Skeleton of a music movement, 50,000 a year. It holds everything in line and passes sound to the floor. Datum: floor top z = 0, drum axis over x = 0.

- Floor: M2.5 screws from below at (-24.5, ±14) and (12, 0), reaching z = 4.6.
- Drum: axis along y at z = 9.2, 15.4 across, from y = -12.2 to 15.3. An M4 cone-point screw carries its front, a 2 mm pin ending at y = 16.8 its back.
- Crank: 2.5 mm wire along x at y = 13, z = 19, tip at x = -16.9. Its 6 mm worm fills x = -3.5 to 8.3.
- Comb: underside z = 12, straight edge y = 7.2, M3 screws at (-23, -7) and (-26.6, 1.5). It slides along x for setting. Its teeth swing free ahead of the line x = -20 - 0.424y.

Loads on the wire: 15 N across it at x = 48; 50 N towards -x.

Room: x -36 to 21, y -24 to 19.5, z to 30.

Two axes and a seat must stay in line, so this is one zinc die casting, drilled, tapped and reamed afterwards in one jig. The base is 2.5 mm thick. The drum hangs to z = 1.5, so a 14 x 28.7 well is cut through under it.

Two posts at x = ±10 straddle the worm and are reamed 2.6 in line. The knock loads the right one with 15 x 58 / 20 = 43.5 N; over 16.5 mm of height that is 27 MPa. A third post at x = -18.5 stays unbored and stops the wire's tip: 50 N bends it to 58 MPa.

The front lug is 4.8 thick for the M4 thread; the rear one is reamed 2.05. The comb's seat is a narrow wall along the 23° line with two bosses behind it, cored from below. A fence at y = 7.2 keeps the comb square while it slides. Walls have at least 1° of draft.

CAD program (FreeCAD, mm):

```python
"""Frame."""

import FreeCAD as App
import Part
from FreeCAD import Vector
from math import acos, atan2, copysign, cos, degrees, radians, sin, sqrt, tan

MODULE = 0.4
GEAR_TEETH = 36
WORM_D = 6
GEAR_R = MODULE * GEAR_TEETH / 2
FRAME_L, FRAME_W, FRAME_END, WALL, DRAFT = 43.5, 37, -31, 2.5, 1
WELL_L, WELL_W, WELL_Y = 14, 28.7, 0.35
MOUNTS = [(-24.5, -14), (-24.5, 14), (12, 0)]
MOUNT_THREAD = 2.5
BOSS_D = 5.6
BOSS_H = 5
DRUM_Y, DRUM_Z, SEAT_Z, SEAT_WALL, SEAT_CORE, FENCE_X, FENCE_L = -1, 9.2, 12, 2, 4, -20.8, 8
SHAFT_Y, SHAFT_Z = 13, DRUM_Z + GEAR_R + WORM_D / 2 - MODULE
POST_X, POST_T, POST_W, POST_H, END_POST_X = 10, 3.6, 6.6, 22, -18.5
BEARING_D = 2.6
LUG_W, FRONT_LUG_Y, FRONT_LUG_T, REAR_LUG_Y = 8, -17, 4.8, 16.5
PIVOT_BORE = 2.05
PIVOT_THREAD = 4
LEAN = tan(radians(DRAFT))
DRUM_D = 13
PIN_H = 0.8
NOTES = [72, 74, 77, 79, 81, 82, 84, 86, 88, 89, 89, 91, 91, 93, 93, 94, 96, 96]  # MIDI, C5 to C7
PITCH = 0.9
COMB_T = 2
MID_TOOTH = 14.2
ROOT_SLANT = 23
TOOTH_T = 0.35
SIDE_STOCK = 0.3
COMB_THREAD = 3
COMB_SCREW_Y = (-6, 2.5)
COMB_SCREW_BACK = 6
LIFT = 0.5  # takes 0.13 N on the lowest tooth, and 0.3 N and 405 MPa on the highest
SLIT = 0.4  # as wide as the thinnest saw
COMB_EAR = 4  # the vise holds the comb by it for slitting
COMB_W = len(NOTES) * PITCH - SLIT + 2 * SIDE_STOCK
RELEASE_Z = SEAT_Z + COMB_T - TOOTH_T + LIFT - DRUM_Z  # so high above the drum's axis a pin lets its tooth go
COMB_AT = Vector(-sqrt((DRUM_D / 2 + PIN_H) ** 2 - RELEASE_Z ** 2), DRUM_Y, SEAT_Z)


def root_x(y):
    """The slanted line of the comb teeth's roots; their tips lie on x = 0."""
    return -MID_TOOTH - y * tan(radians(ROOT_SLANT))


COMB_SCREWS = [(root_x(y) - COMB_SCREW_BACK, y) for y in COMB_SCREW_Y]


def polar(radius, angle):
    return Vector(radius * cos(radians(angle)), radius * sin(radians(angle)), 0)


def round_corners(corners):
    """Turn counterclockwise (point, radius) corners into (centre, radius, start, turn) arcs.

    Inner corners get a negative radius and turn.
    """
    arcs = []
    for i in range(-1, len(corners) - 1):
        corner, radius = corners[i]
        before = corner - corners[i - 1][0]
        after = corners[i + 1][0] - corner
        start = degrees(atan2(-before.x, before.y))
        turn = degrees(atan2(before.cross(after).z, before.dot(after)))
        radius = copysign(radius, turn)
        center = corner - polar(radius / cos(radians(turn / 2)), start + turn / 2)
        arcs.append((center, radius, start, turn))
    return arcs


def rounded_rect(length, width, radius):
    x, y = length / 2, width / 2
    return round_corners([(Vector(*p, 0), radius) for p in [(-x, -y), (x, -y), (x, y), (-x, y)]])


def drafted(arcs, height, draft):
    """Solid on the outline of arcs and the lines between them, narrowing upwards by the draft angle."""

    def outline(inset, z):
        return [
            [center + polar(radius - inset, start + turn * part) + Vector(0, 0, z) for part in (0, 0.5, 1)]
            for center, radius, start, turn in arcs
        ]

    def apart(a, b):
        return (a - b).Length > 1e-6

    foot = outline(0, 0)
    head = outline(height * tan(radians(draft)), height)
    steps = range(-1, len(arcs) - 1)
    faces = []
    for points in (foot, head):
        edges = []
        for i in steps:
            start, middle, end = points[i]
            if apart(start, end):
                edges.append(Part.Arc(start, middle, end).toShape())
            if apart(end, points[i + 1][0]):
                edges.append(Part.makeLine(end, points[i + 1][0]))
        faces.append(Part.Face(Part.Wire(edges)))
    for i in steps:
        center, radius, start, turn = arcs[i]
        faces.append(Part.makeLine(foot[i][0], head[i][0]).revolve(center, Vector(0, 0, 1), turn))
        if apart(foot[i][2], foot[i + 1][0]):
            corners = [foot[i][2], foot[i + 1][0], head[i + 1][0], head[i][2], foot[i][2]]
            faces.append(Part.Face(Part.makePolygon(corners)))
    return Part.makeSolid(Part.makeShell(faces))


def frame_casting():
    fence_y = (COMB_W + SEAT_WALL) / 2 - (SEAT_Z - WALL) * LEAN
    across_seat = polar(1, ROOT_SLANT)
    along_seat = polar(1, ROOT_SLANT + 90)

    # base
    right, side = FRAME_END + FRAME_L, FRAME_W / 2
    nose_x, nose_r = MOUNTS[2][0], 4
    neck = degrees(acos((right - nose_x) / nose_r))
    neck_y = sqrt(nose_r ** 2 - (right - nose_x) ** 2)
    pad_x = (LUG_W + 2) / 2
    pad_y = FRONT_LUG_Y - (FRONT_LUG_T + 1.2) / 2
    base = [
        (Vector(FRAME_END + 3, 3 - side, 0), 3, 180, 90),
        (Vector(-pad_x, -side, 0), 0, -90, -90),
        (Vector(1 - pad_x, pad_y + 1, 0), 1, 180, 90),
        (Vector(pad_x - 1, pad_y + 1, 0), 1, 270, 90),
        (Vector(pad_x, -side, 0), 0, 0, -90),
        (Vector(right - 3, 3 - side, 0), 3, 270, 90),
        (Vector(right, -neck_y, 0), 0, 0, -neck),
        (Vector(nose_x, 0, 0), nose_r, -neck, 2 * neck),
        (Vector(right, neck_y, 0), 0, neck, -neck),
        (Vector(right - 3, side - 3, 0), 3, 0, 90),
        (Vector(FRAME_END + 3, side - 3, 0), 3, 90, 90),
    ]
    frame = drafted(base, WALL, 2 * DRAFT)

    # drum well
    well = drafted(rounded_rect(WELL_L, WELL_W, 2), WALL, -2 * DRAFT)
    frame = frame.cut(well.translated(Vector(0, WELL_Y, 0)))

    boss_top = BOSS_D / 2 - (BOSS_H - WALL) * tan(radians(2 * DRAFT))
    parts = [
        Part.makeCone(BOSS_D / 2, boss_top, BOSS_H - WALL, Vector(x, y, WALL))
        for x, y in MOUNTS
    ]

    # comb seat: a wall and two bosses
    wall_middle = Vector(-MID_TOOTH - SEAT_WALL, 0, 0)
    wall_end = wall_middle - along_seat * ((COMB_W + COMB_EAR) / 2)
    half_wall = SEAT_WALL / 2
    half_slant = half_wall / cos(radians(ROOT_SLANT))
    fence_low, fence_high = fence_y - half_wall, fence_y + half_wall
    fence_left, fence_right = FENCE_X - FENCE_L / 2, FENCE_X + FENCE_L / 2
    seat = [
        (wall_end - across_seat * half_wall, 0.6),
        (wall_end + across_seat * half_wall, 0.6),
        (Vector(root_x(fence_low) - SEAT_WALL + half_slant, fence_low, 0), 0.6),
        (Vector(fence_right, fence_low, 0), 0.6),
        (Vector(fence_right, fence_high, 0), 0.6),
        (Vector(fence_left, fence_high, 0), 0.6),
        (Vector(fence_left, fence_low, 0), 0.6),
        (Vector(root_x(fence_low) - SEAT_WALL - half_slant, fence_low, 0), 0.6),
    ]
    to_wall = across_seat * ((COMB_SCREW_BACK - SEAT_WALL) * cos(radians(ROOT_SLANT)) - half_wall)
    to_back = across_seat * -COMB_THREAD
    to_side = along_seat * COMB_THREAD
    for x, y in reversed(COMB_SCREWS):
        screw = Vector(x, y, 0)
        seat += [
            (screw + to_side + to_wall, 0.6),
            (screw + to_side + to_back, 2.5),
            (screw - to_side + to_back, 2.5),
            (screw - to_side + to_wall, 0.6),
        ]
    parts.append(
        drafted(round_corners(seat), SEAT_Z - WALL, DRAFT).translated(Vector(COMB_AT.x, COMB_AT.y, WALL))
    )

    # fence: the comb slides along it to the pins
    fence = drafted(rounded_rect(FENCE_L - 1, 2 * fence_y - COMB_W, 0.6), COMB_T, 2 * DRAFT)
    parts.append(fence.translated(COMB_AT + Vector(FENCE_X, fence_y, 0)))

    for x, y, size_x, size_y, height in [
            (POST_X, SHAFT_Y, POST_T, POST_W, POST_H),
            (-POST_X, SHAFT_Y, POST_T, POST_W, POST_H),
            (END_POST_X, SHAFT_Y, POST_T, POST_W, POST_H),  # takes the worm's thrust
            (0, FRONT_LUG_Y, LUG_W, FRONT_LUG_T, DRUM_Z + LUG_W / 2),
            (0, REAR_LUG_Y, LUG_W, WALL, DRUM_Z + LUG_W / 2)]:
        post = drafted(rounded_rect(size_x, size_y, 0.8), height - WALL, DRAFT)
        parts.append(post.translated(Vector(x, y, WALL)))
    frame = frame.fuse(parts).removeSplitter()

    top = next(face for face in frame.Faces if abs(face.CenterOfMass.z - WALL) < 1e-5)
    feet = sorted(top.Wires, key=lambda wire: wire.Length)[:-2]  # the longest are the well and the outline
    frame = frame.makeFillet(0.4, [edge for foot in feet for edge in foot.Edges])

    # cores under the seat
    core_top = 2.4 - SEAT_CORE * tan(radians(10))
    cores = [
        Part.makeCone(2.4, core_top, SEAT_CORE, Vector(COMB_AT.x + x, COMB_AT.y + y, 0))
        for x, y in COMB_SCREWS
    ]
    return frame.cut(cores)


frame = frame_casting()
holes = [
    # M4 in the front lug, reamed in the rear
    Part.makeCylinder(PIVOT_THREAD / 2, FRAME_W, Vector(0, 0, DRUM_Z), Vector(0, -1, 0)),
    Part.makeCylinder(PIVOT_BORE / 2, FRAME_W, Vector(0, 0, DRUM_Z), Vector(0, 1, 0)),
    # the crank's bearings, reamed in line
    Part.makeCylinder(
        BEARING_D / 2, 2 * (POST_X + POST_T), Vector(-POST_X - POST_T, SHAFT_Y, SHAFT_Z), Vector(1, 0, 0)
    ),
]
for x, y in MOUNTS:
    holes.append(Part.makeCylinder(MOUNT_THREAD / 2, BOSS_H, Vector(x, y, 0)))  # M2.5
for x, y in COMB_SCREWS:
    holes.append(Part.makeCylinder(COMB_THREAD / 2, SEAT_Z, Vector(COMB_AT.x + x, COMB_AT.y + y, 0)))  # M3
frame = frame.cut(holes)

result = frame
Part.show(result)
```
